An 8.2 kg battery, 300 mm long, 170 wide and 120 high, rides on a sheet tray in an indoor robot and must stay on it when the robot crosses sills or is laid down in a van, which can load the holder with 80 N. From the middle of the battery's underside, the tray offers four M4 studs at 164 mm to each end and 12 mm to each side, and blocks at one end begin at 179 mm; a 3 mm foam pad lies on top of the battery and should be squeezed by 1 mm. The battery is changed on site with the tray on a bench, and 200 holders are needed a year.

I run one strap lengthwise over the battery, because the studs stand beyond its ends. Steel sheet of 1.5 mm, 44 mm wide, is bent four times into a hat. Its legs stand 301 mm apart inside, half a millimetre clear at each end, so they also stop the battery from sliding. The top lies 122 mm above the tray, and the 2 mm over the battery squeeze the pad by the 1 mm asked.

The feet end at 174 mm, 5 mm short of the blocks. Each has two 4.5 mm holes for the studs, so four nuts from above free the battery.

If the battery hangs in the strap, each foot carries 40 N about 13 mm from the leg, or 0.52 Nm. Over 44 × 1.5² / 6 = 16.5 mm³ this is 32 MPa. The feet are bent first, while the press brake can still reach them. Powder coat keeps bare edges off the battery's case.

The model, in CadQuery:

```python
"""Battery strap."""

import cadquery as cq

SIDES = (-1, 1)


def corners(x, y, centre=(0, 0)):
    return [(centre[0] + i * x, centre[1] + j * y) for j in SIDES for i in SIDES]


CLEAR = {2.5: 2.9, 3: 3.4, 4: 4.5, 5: 5.5, 6: 6.6}
THIN_SHEET = 1.5
# Upper and lower faces of the sheet in YZ, with sharp bends
STRAP_TOP = ((-174, 1.5), (-152, 1.5), (-152, 123.5), (152, 123.5), (152, 1.5), (174, 1.5))
STRAP_UNDERSIDE = ((174, 0), (150.5, 0), (150.5, 122), (-150.5, 122), (-150.5, 0), (-174, 0))
INNER_BENDS = ((152, 1.5), (150.5, 122))
OUTER_BENDS = ((150.5, 0), (152, 123.5))
STRAP_STUDS = corners(12, 164)


def at_bends(bends):
    """Test for edges across the strap at the given bends, on either side."""
    return lambda e: any(
        abs(abs(e.Center().y) - y) < 0.01 and abs(e.Center().z - z) < 0.01 for y, z in bends
    )


strap = (
    cq.Workplane("YZ")
    .polyline(STRAP_TOP + STRAP_UNDERSIDE)
    .close()
    .extrude(22, both=True)
)
# Bent to an inner radius of one thickness
strap = strap.edges("|X").filter(at_bends(INNER_BENDS)).fillet(THIN_SHEET)
strap = strap.edges("|X").filter(at_bends(OUTER_BENDS)).fillet(2 * THIN_SHEET)

holes = cq.Workplane("XY").pushPoints(STRAP_STUDS).circle(CLEAR[4] / 2).extrude(THIN_SHEET)
strap = strap.cut(holes)

result = strap
```
